A plug-in relay switches three 10 A circuits, each between two fixed contacts that face each other. Design the conducting body that carries the silver tip on each fixed terminal.

Measure from the terminal's front face and the axis of its 1.8 mm hole. The terminal is brass, 0.5 mm thick and 4.75 mm wide, and ends 2.2 mm beyond the axis. The tip has a flat back 3.6 mm across and is 0.35 mm high.

Facing terminals stand 4.1 mm apart. Between them moves a double-sided contact, 1.7 mm over its tips, which needs 0.6 mm of free travel. Behind each terminal 2.3 mm is free.

The moving contact presses with 0.2 to 0.35 N, and the joint has to last five million operations. Cabinet air reaches 55 °C. Price matters: each relay holds six, so we need 3,000,000 a year.

The free travel sets the height. Each fixed contact may stand (4.1 - 1.7 - 0.6) / 2 = 0.9 mm off its terminal. The silver tip takes 0.35 mm, which leaves 0.55 mm for the copper head.

It is a copper rivet, cold headed together with its tip, so no separate joining step is needed. Silver is used only where contacts meet: the copper is about 9 mm³ and the tip 3 mm³, so an all-silver rivet would take four times as much.

The head is 3.6 mm across, to back the whole tip, and stays 0.4 mm short of the terminal's end. The 1.8 mm shank fills the hole and carries 10 A / 2.54 mm² = 3.9 A/mm².

Behind the terminal the shank is upset to 2.7 mm across and 0.45 mm high, which clamps the brass. The staking punch leaves a groove 0.2 mm deep.

The part in build123d (millimetres):

```python
"""Fixed contact."""

from build123d import *

BLADE_T = 0.5
CONTACT_D = 3.6
SHANK_D = 1.8
FIXED_HEAD = 0.55


def rivet(shank, grip, head, head_h, upset, upset_h):
    """As set: the head stands on z = 0, the upset end lies under the grip."""
    with BuildPart() as part:
        with BuildSketch(Plane.XZ):
            Polygon((0, -grip - upset_h), (upset / 2, -grip - upset_h), (upset / 2, -grip), (shank / 2, -grip),
                    (shank / 2, 0), (head / 2, 0), (head / 2, head_h), (0, head_h), align=None)
        revolve(axis=Axis.Z)
    return part.part


with BuildPart() as part:
    add(rivet(SHANK_D, BLADE_T, CONTACT_D, FIXED_HEAD, 1.5 * SHANK_D, 0.45))
    fillet(part.edges().group_by(Axis.Z)[0], 0.3)
    with Locations((0, 0, -BLADE_T - 0.7)):  # the staking punch leaves a groove
        Cylinder(0.45, CONTACT_D, rotation=(0, 90, 0), mode=Mode.SUBTRACT)

result = part.part
```
